When the marking carriage reaches the left end of its travel, a fork sensor has to see it. Please design the vane that enters the fork; we need 300 a year.

All positions are from the carriage's datum, x to the right, y to the rear. The carriage's right side is at x 17 and runs from y 9 to 18, with M2.5 threads at y 13.5, z 27 and 33. With the carriage against its left buffer, the fork's mouth is at x 13 and its throat at x 7, open to the right. Its 6 mm slot is centred on y 38, and its body fills z 32 to 38.

The way there is narrow. A beam lies above z 38, and ahead of it, from y 18 to 28, the end of the carriage's own guide block lies above z 37. When the slide is fully back, a deck lies below z 26 from y 21 rearward. The vane must never touch the throat. It carries no load but shakes with the hammer, in dust and oil mist.

Only 12 mm of height is free between deck and beam, so the arm is 8 mm high, from z 28 to 36, and clears both by 2 mm. It passes only 1 mm under the guide block, but that moves with the carriage. It reaches back along the carriage's side and turns left into the fork.

The tip ends at x 10. With the buffer touching, that is 3 mm inside the mouth and 3 mm short of the throat. The leaf is 1 mm thick in the middle of the 6 mm slot, which leaves 2.5 mm on each side.

At the carriage the foot drops to z 24 to take the lower screw. It stops at y 18, 3 mm ahead of the deck's edge. Two screws keep the arm from turning as it shakes.

I use 1 mm stainless 304: opaque to the sensor, and it needs no coating in oil mist. The laser cuts the outline with both 2.9 mm holes, one bend of 1 mm inside radius makes the tip, and tumbling takes off the burrs.

CAD program (CadQuery, mm):

```python
"""X flag."""

import cadquery as cq

CLEAR = {2.5: 2.9, 3: 3.4, 4: 4.5, 5: 5.5, 6: 6.6, 8: 9, 10: 11}

GUIDE_H = 13
BEAM_REAR = 24
BEAM_WALL_Y = 10
CARRIAGE_W = 34
CARRIAGE_WEB = 9
CARRIAGE_BACK = 18
PIN_OFFSET = BEAM_WALL_Y - GUIDE_H - CARRIAGE_BACK
FLAG_T, FLAG_R, X_FLAG_TIP, X_FLAG_Z, X_FLAG_SCREW_Z = 1, 1, 10, (28, 36), (27, 33)
X_SENSOR_Y = (BEAM_WALL_Y + BEAM_REAR) / 2
CARRIAGE_FACE = CARRIAGE_BACK - CARRIAGE_WEB
X_FLAG_SCREW_HOLES = [(CARRIAGE_FACE + CARRIAGE_WEB / 2, z) for z in X_FLAG_SCREW_Z]


def folded(x, y, start, tip, t, r):
    """The section of a bent sheet whose outside runs from (x, start) through (x, y) to (tip, y); r is the inside radius."""
    return (
        cq.Workplane("XY")
        .moveTo(x, start)
        .lineTo(x, y - t - r)
        .tangentArcPoint((x - t - r, y), relative=False)
        .lineTo(tip, y)
        .lineTo(tip, y - t)
        .lineTo(x - t - r, y - t)
        .tangentArcPoint((x - t, y - t - r), relative=False)
        .lineTo(x - t, start)
        .close()
    )


def block(x, y, z):
    return cq.Workplane("XY").box(x[1] - x[0], y[1] - y[0], z[1] - z[0], centered=False).translate((x[0], y[0], z[0]))


x, y = CARRIAGE_W / 2 + FLAG_T, X_SENSOR_Y - PIN_OFFSET + FLAG_T / 2
flag = (
    folded(x, y, CARRIAGE_FACE, X_FLAG_TIP, FLAG_T, FLAG_R)
    .extrude(X_FLAG_Z[1] - X_FLAG_Z[0])
    .translate((0, 0, X_FLAG_Z[0]))
    .union(block((x - FLAG_T, x), (CARRIAGE_FACE, CARRIAGE_BACK), (X_FLAG_SCREW_Z[0] - 3, X_FLAG_Z[0])))
)
screw_holes = (
    cq.Workplane("YZ", origin=(x, 0, 0))
    .pushPoints(X_FLAG_SCREW_HOLES)
    .circle(CLEAR[2.5] / 2)
    .extrude(-FLAG_T)
)

result = flag.cut(screw_holes)
```
